A fine tension spring pulls a tonearm gently outward. It needs a peg at each end, and one design should serve both.

Heights are from the spring's axis. The first peg hangs from a plate between +4.8 and +7.8, in a 1.6 mm through hole, and mustn't stand above the plate. The second hangs from a dial whose underside is at +5.9, in a blind 1.6 mm hole 2.3 deep. It passes down through a slot 2.8 wide when the dial is fitted. The slot lies between +3.3 and +5.3, and its ends stop the dial by this peg, 7.5 from the dial's axis; the dial is turned by hand. The next part below is at −2.5.

The spring is 2.2 across, of 0.16 wire, and pulls sideways with about 0.1 N. At the dial's zero it goes slack, and its loops must not drop off. Indoors; 4,000 a year.

The spring's load is tiny: 0.1 N at 5.9 mm from the dial bends a 1.5 mm shank to about 2 MPa. The dial's stop asks more. A firm twist, taken as 0.2 N·m, pushes the second peg with 27 N, at worst 2.6 mm below the dial, and bends it to about 210 MPa. Half-hard free-cutting brass yields at about 310 MPa, so the shank holds. Assembly and the slack spring set the shape instead.

The shank fits the 1.6 mm holes with room for glue. A head at the lower end, 2.4 across and 1 thick, catches a loose loop and still passes the 2.8 mm slot. Its upper face lies 1.15 below the spring's axis, just under the coils, and its end stays 0.35 clear of the part below.

The shank ends at +7.8: flush with the plate, and 0.4 short of the bottom of the dial's hole. A 0.2 chamfer leads it in.

Brass turns cleanly this thin. The peg is turned in light cuts and parted off in one set-up.

The model, in FreeCAD:

```python
"""Bias peg. One in the plate (HUB_Z) and one in the dial take the anti-skate spring; the head keeps the hook on. The spring's axis is at z = 105.2 (BIAS_Z)"""

import FreeCAD as App
import Part
from FreeCAD import Vector

BIAS_Z = 105.2
BIAS_D = 2.2
HOOK_Z = BIAS_Z - BIAS_D / 2 - 0.05
HUB_Z = (110, 113)
PEG_D = 1.5
PEG_HEAD = 2.4

head = Part.makeCylinder(PEG_HEAD / 2, 1, Vector(0, 0, HOOK_Z - 1))
peg = Part.makeCylinder(PEG_D / 2, HUB_Z[1] - HOOK_Z, Vector(0, 0, HOOK_Z))
top_edges = [e for e in peg.Edges if e.BoundBox.ZMin > HUB_Z[1] - 0.01]
peg = peg.makeChamfer(0.2, top_edges)

result = head.fuse(peg).removeSplitter()
Part.show(result)
```
